Grinding dust must stay out of the connection box behind a welding robot's foot. The box has two windows in one flat milled face, each closed by its own steel cover. The seal between is wanted, 400 a year.

Sizes in mm, across (u) from the robot's centre line and up (z) from its foot:

- Windows: u −132 to −55 and −25 to 132, both z 28 to 125, corner radius 8.
- Covers: u −147 to −41 and −39 to 147, both z 13 to 140, outer corners radius 5.
- M4 screws at u −140, −48, −32, 54 and 140, each at z 20 and 133.
- Tightened, the screws leave 1.2 mm between face and cover.
- Oily dust, some grease; the covers come off for service.

One sheet seals both windows. Two separate gaskets would leave a joint behind the 2 mm gap between the covers, just where dust gets in; a single piece closes that gap from behind.

NBR stands the oil and grease. I take it 1.5 mm thick, so the 1.2 mm joint squeezes it by 0.3 mm, a fifth of its thickness.

It is cut flat from sheet, 294 × 127 mm, to the outer line of the two covers. The openings follow the windows, which leaves a band 15 mm wide all round and 30 mm between them. Ten holes of 4.5 mm pass the M4 screws and hold the gasket in place while a cover is off.

The part in build123d (millimetres):

```python
"""Panel gasket, laid flat: x is u, y is the height above the robot's foot, and the thickness runs along z."""

import math
from collections import namedtuple
from build123d import *

X, Y, Z = Vector(1, 0, 0), Vector(0, 1, 0), Vector(0, 0, 1)
CUT = Mode.SUBTRACT
HUB = "hub"
CLEARANCE = {3: 3.4, 4: 4.5, 5: 5.5, 6: 6.6, 8: 9, 10: 11, 16: 18}
Holes = namedtuple("Holes", "way points d depth kind sink", defaults=("drilled", None))


def tapped(way, points, size, depth, sink=None):
    return Holes(way, [Vector(p) for p in points], size, depth, "tapped", sink)


def seen_from(plane, holes):
    """Where another piece's holes lie on a plate."""
    return [tuple(plane.to_local_coords(p))[:2] for p in holes.points]


def oblong(us, vs, r):
    return [(us[0], vs[0], r), (us[1], vs[0], r), (us[1], vs[1], r), (us[0], vs[1], r)]


def outline(corners, inset=0):
    """Lines and arcs, counter-clockwise through rounded corners (u, v, radius) and round hubs (u, v, radius, HUB)."""
    points = [Vector(c[:2]) for c in corners]
    radii = [c[2] if HUB in c else 0 for c in corners]
    normals, arcs = [], []
    for a, b, ra, rb in zip(points, points[1:] + points[:1], radii, radii[1:] + radii[:1]):
        normals.append((b - a).normalized().rotate(Axis.Z, -math.degrees(math.acos((ra - rb) / (b - a).length))))
    for corner, centre, before, after in zip(corners, points, normals[-1:] + normals[:-1], normals):
        r = corner[2]
        if HUB not in corner:
            r = math.copysign(r, before.cross(after).Z)
            centre -= (before + after) * (r / (1 + before.dot(after)))
        arcs.append(Edge.make_tangent_arc(centre + before * (r - inset), Z.cross(before), centre + after * (r - inset)))
    return Wire([e for a, b in zip(arcs, arcs[1:] + arcs[:1]) for e in (a, Edge.make_line(a @ 1, b @ 0))])


PANEL_X = -252
WINDOW_Z, PANEL_WINDOW, BATTERY_WINDOW = (28, 125), (-132, 25), (55, 132)
PANEL_FACE = Plane((PANEL_X, 0, 0), x_dir=-Y, z_dir=-X)
PANEL_HOLES = tapped(-X, [(PANEL_X, y, z) for y in (-140, -54, 32) for z in (20, 133)], 4, 8)
BATTERY_COVER_HOLES = tapped(-X, [(PANEL_X, y, z) for y in (48, 140) for z in (20, 133)], 4, 8)
GASKET = 1.5
GASKET_SQUEEZED = 1.2
PANEL = PANEL_FACE.offset(GASKET_SQUEEZED)
PANEL_Z = (13, 140)

with BuildPart() as gasket:
    with BuildSketch():
        add(Face(outline(oblong((-147, 147), PANEL_Z, 5))))
        add([Face(outline(oblong((-ys[1], -ys[0]), WINDOW_Z, 8))) for ys in (PANEL_WINDOW, BATTERY_WINDOW)], mode=CUT)
        with Locations(seen_from(PANEL, PANEL_HOLES) + seen_from(PANEL, BATTERY_COVER_HOLES)):
            Circle(CLEARANCE[4] / 2, mode=CUT)
    extrude(amount=GASKET)

result = gasket.part
```
